- Closes a slot in a robot's round wheel cover and carries a distance sensor that looks out sideways.
- Datum: the centre of the wheel cover, on its inner face. The cover is bowed fore and aft to a radius of about 585 mm, and straight from top to bottom.
- Slot: 30 mm wide, from 32 mm below the datum, where its end is round, to 126 mm above.
- Sensor: a twin ultrasonic unit, 45.6 × 22.6 mm and 20 mm deep, standing upright 5 mm below the datum. It is stuck in from behind, with its face 1.1 mm below the outer face of the cover, which is 3 mm thick.
- Around the cover's edge, behind it, runs a light ring with an inner radius of 133 mm. An LED strip lines it, inward to a radius of 127 mm, and leaves a gap 48 mm wide at the top. The strip's socket, 14 mm wide and 10 mm high, is glued to the back of this part, 27 mm above the datum.
- The body's skin lies 5 mm behind the cover. An opening in it, 40 mm wide and 80 mm high, centred 3 mm above the datum, makes room for the sensor's back and the socket.
- Load: a knock from a shoe or a trolley. The colour should contrast with the white cover.
- 400 a year.

Only 5 mm lies between cover and skin, so this is a thin plate glued to the cover's inner face. I use 2 mm grey ABS, which bonds well to a plastic cover and shows as a contrasting stripe through the slot.

It is laser-cut flat, then bent hot to the cover's curve. The curve runs one way only, so a simple former does it, and the glue line stays even.

The plate measures 42 × 170 mm. It overlaps the slot by 6 mm at the sides and 8 mm at the bottom. At the top the overlap is only 4 mm: the corners then lie within 132 mm of the centre and stay inside the light ring. The LED strip's ends stand 3 mm clear of the plate on either side.

An upright slot of 46 × 23 mm takes the sensor with 0.2 mm of play all round. It ends 4 mm below the LED strip's socket. The sensor's face lies below the cover's outer face, so a passing shoe strikes the cover first.

CAD program (CadQuery, mm):

```python
"""Cover inset, drawn where it sits on the robot: x points outward, z up. The datum lies at (302.3, 0, 203)."""

import cadquery as cq

UP = (0, 0, 1)
AHEAD = (0, -1, 0)
WASHER_GAP = 1.2  # between skin and light ring: a rubber washer of 1.5, drawn down
HIP_X = 297
HIP_R = 580
RING_Z = 203
RING_T = 4
INSET_T = 2
INSET_W = 30
INSET_Z = (-32, 126)
TWIN_SONAR = (46, 23)
TWIN_IN_COVER = -5


def hip_plate(outline, lift, thick):
    """An outline (y, z about the cover's centre) bent to the curve of the body's skin, lift outside it."""
    skin = cq.Workplane(cq.Plane((HIP_X - HIP_R, 0, 0), AHEAD, UP)).circle(HIP_R + lift).extrude(500)
    block = cq.Workplane("YZ", origin=(0, 0, RING_Z)).placeSketch(outline).extrude(400)
    face = skin.intersect(block).faces(">X").val()
    return cq.Workplane(obj=face.thicken(thick))


outline = (
    cq.Sketch()
    .push([(0, sum(INSET_Z) / 2 - 2)])
    .rect(INSET_W + 12, INSET_Z[1] - INSET_Z[0] + 12)
    .reset()
    .vertices()
    .fillet(4)
    .reset()
    .push([(0, TWIN_IN_COVER)])
    .slot(TWIN_SONAR[0] - TWIN_SONAR[1], TWIN_SONAR[1], angle=90, mode="s")
    .reset()
)

result = hip_plate(outline, WASHER_GAP + RING_T - INSET_T, INSET_T)
```
